Two metal jaws on each arm of a lifting exoskeleton grip a train door across its thickness. Each jaw needs a facing that holds without marking the paint.
- Jaw face: 75 long and 16 deep. Its two ends are rounded to a 2 mm radius, so 71 of the length is flat.
- Bare jaws open from 32 to 72 mm. Doors of 30 to 60 mm must fit between the facings.
- Clamping force: 1,050 to 1,250 N.
- The two facings of one arm together carry 300 N sideways, by friction alone, and must be able to hold at least twice that.
- Hydraulic oil, grease and brake dust get on them.
- They wear, and must be replaceable in the workshop.
- Twenty a year.

Friction holds the door, so the pad should cover nearly the whole jaw. I make it 71 × 16 mm, which leaves 2 mm bare at each end so that no rubber overhangs to be peeled off. The corners have a 2 mm radius for the same reason.

NBR grips painted metal and withstands oil. It has to be a coloured, non-marking grade, because ordinary black NBR leaves smears on paint. At a friction of 0.3, two faces under 1,050 N hold 630 N, or 2.1 times the load. Oil on the door or on the pads can bring the friction down to 0.1. That holds only 210 N, and the door slips out, so both have to be wiped before each lift.

The jaws set the thickness. They close only to 32 mm, so the pads must fill at least 2 mm between them. At 3 mm each they grip from 26 to 66 mm, with room to spare at both ends. Over the whole pad the pressure is about 1.1 MPa, mild for rubber.

A flat shape can be cut from 3 mm sheet without a mould and glued on.

The part in CadQuery (millimetres):

```python
"""Jaw pad."""

import cadquery as cq

BEAM_Z = 18
JAW_WIDTH = 24
JAW_DEPTH = 16
JAW_REACH = 45
JAW_PAD = 3

half = (JAW_WIDTH / 2 + BEAM_Z + JAW_REACH) / 2 - 2

result = (
    cq.Workplane("XY")
    .center(0, JAW_DEPTH / 2)
    .rect(2 * half, JAW_DEPTH)
    .extrude(JAW_PAD)
    .edges("|Z")
    .fillet(2)
)
```
